An intermediate gear in a crawler's wheel drive turns on a fixed 8 mm steel pin, and needs a bearing between the two. There are four gears in each crawler, so 1,200 bearings a year.

Take the gear case's inner wall as datum. The opposite wall is 8.5 mm away; both have flat bosses of 14 mm round the pin. The gear is steel, 7 mm wide, with an 11 mm bore, and should run from 1.0 to 8.0 mm. Its sides must not rub on the walls.

At peak drive each mesh pushes with 265 N, both the same way, so the pin carries 530 N. The gear turns at 25 rpm in either direction. The case is greased and sealed, and isn't opened between overhauls.

At 25 rpm the surface moves at about 10 mm/s, so a plain bearing in grease is enough, and needle rollers would need a hardened, ground bore in the gear. Phosphor bronze runs well on steel. The bush is turned and reamed from bar.

It is 11.03 mm outside, for a press fit in the gear. The bore is made 8.07 mm, because pressing closes it by about 0.03 and leaves 0.04 mm of play on the pin.

The length is 8.3 mm, longer than the gear. The bronze ends therefore meet the wall bosses first and hold the gear's sides off them, with 0.2 mm of end play. Inside its chamfers the bore carries 530 / (8 × 7.7) = 8.6 MPa. All four edges have 0.3 mm chamfers, which also start the press fit.

The part in build123d (millimetres):

```python
"""Idler bush. z runs along the pin from the crawler's middle plane: the gear case's inner wall is at z = 29.5, the opposite wall at 38."""

import math
from build123d import *

POINT_ANGLE = 140
PRESS = 0.03
RUN = 0.04


def oblong(x0, x1, y0, y1, r=0):
    return [(x0, y0, r), (x1, y0, r), (x1, y1, r), (x0, y1, r)]


BODY_X = 38
CASE_FLOOR = 29.5
IDLER_BORE = 11
IDLER_BUSH = oblong((8 + RUN + PRESS) / 2, (IDLER_BORE + PRESS) / 2, CASE_FLOOR + 0.1, BODY_X - 0.1, -0.3)
SUB = Mode.SUBTRACT
PLAN_VIEW = Plane.XZ  # sections of turned pieces


def outline(corners, plane=Plane.XY):
    """A sketch through corners (x, y). A third number rounds the corner, or chamfers it if negative; a lone number is the radius of an arc to the next corner."""
    with BuildSketch(plane) as sketch:
        with BuildLine():
            last, radius = corners[0][:2], 0
            for corner in [*corners[1:], corners[0]]:
                if not isinstance(corner, tuple):
                    radius = corner
                    continue
                RadiusArc(last, corner[:2], -radius) if radius else Line(last, corner[:2])
                last, radius = corner[:2], 0
        make_face()
        for x, y, size in (c for c in corners if isinstance(c, tuple) and len(c) == 3 and c[2]):
            (fillet if size > 0 else chamfer)(sketch.vertices().sort_by_distance((x, y, 0))[0], abs(size))
    return sketch.sketch


def turned(section, mode=Mode.ADD):
    revolve(outline(section, PLAN_VIEW), Axis.Z, mode=mode)


def drill(*sets):
    for holes in sets:
        d, depth = holes.pilot
        point = 0 if holes.kind in ("bottom", "flat", "seat") else d / 2 / math.tan(math.radians(POINT_ANGLE / 2))
        mouth = [(holes.sink / 2, 0), (holes.d / 2, (holes.sink - holes.d) / 2)] if holes.sink else [(holes.d / 2, 0)]
        below = [(d / 2, holes.depth), (d / 2, depth)] if d < holes.d else []
        with BuildPart() as tool:
            turned([(0, 0), *mouth, (holes.d / 2, holes.depth), *below, (0, depth + point)])
        with Locations(*[Plane(at, z_dir=holes.way) for at in holes.at]):
            add(tool.part, mode=SUB)


def made_of(section, *holes):
    with BuildPart() as piece:
        turned(section)
        drill(*holes)
    return piece.part


result = made_of(IDLER_BUSH)
```
